Background: a thin steel band seals the slot of a linear slide. One end of it has to be held down in a pocket of the drive housing.

Requirements, with x measured from the housing's front face and y from the band's middle:

- Band 32 mm wide and 0.1 mm thick, lying on the pocket's floor and ending at x = 10.
- M3 threads in the floor at x = 7, y = ±23, used with 7 mm washers.
- Pocket 56 mm wide and 12 mm deep in x, with 3.5 mm corners, open at the front.
- A moving part passes over the front edge as far as x = 3.
- The band drags with a few newtons as the table runs; it must not creep out.
- Workshop air, grease and chips.
- The band must be replaceable.
- 5,000 a year.

The clamp is a flat bar with two holes, so it is pierced and blanked in one stroke from 1 mm stainless 304, which needs no coating.

- It is 7.5 mm wide. Centred on the screws it spans x = 3.25 to 10.75: behind the moving part, over the band's end and clear of the pocket's rear wall.
- It is 54 mm long, 1 mm short of the pocket at each end. Corners of 1.5 mm keep it out of the pocket's radii.
- The 3.4 mm holes lie outside the band, which needs no holes of its own.
- The ends start 0.1 mm above the floor, since only the band lifts the bar. The tightened screws press them flat on the floor, and the bar springs onto the band's edges. If it stayed elastic, it would bear with about 140 N a side; it yields a little at the holes first, which leaves some 45 N. With a greasy friction of 0.1 on both faces of the band, the two sides hold 4 x 45 x 0.1 = 18 N. That is enough for a few newtons of drag, and should be tested.

The part in CadQuery (millimetres):

```python
"""Long band clamp, its underside on z = 0.

The origin lies midway between the screws, 7 mm behind the housing's front face.
"""

import cadquery as cq

CLEAR = {3: 3.4, 4: 4.5, 6: 6.6}  # ISO 273 clearance holes
CLAMP_W = 7.5
CLAMP_T = 1
CLAMP_END = 4
CLAMP_R = 1.5
DRIVE_CLAMP_Y = 23
hole_y = DRIVE_CLAMP_Y

clamp = (
    cq.Workplane("XY")
    .rect(CLAMP_W, 2 * (hole_y + CLAMP_END))
    .extrude(CLAMP_T)
    .edges("|Z")
    .fillet(CLAMP_R)
    .pushPoints([(0, -hole_y), (0, hole_y)])
    .circle(CLEAR[3] / 2)
    .cutThruAll()
)

result = clamp
```
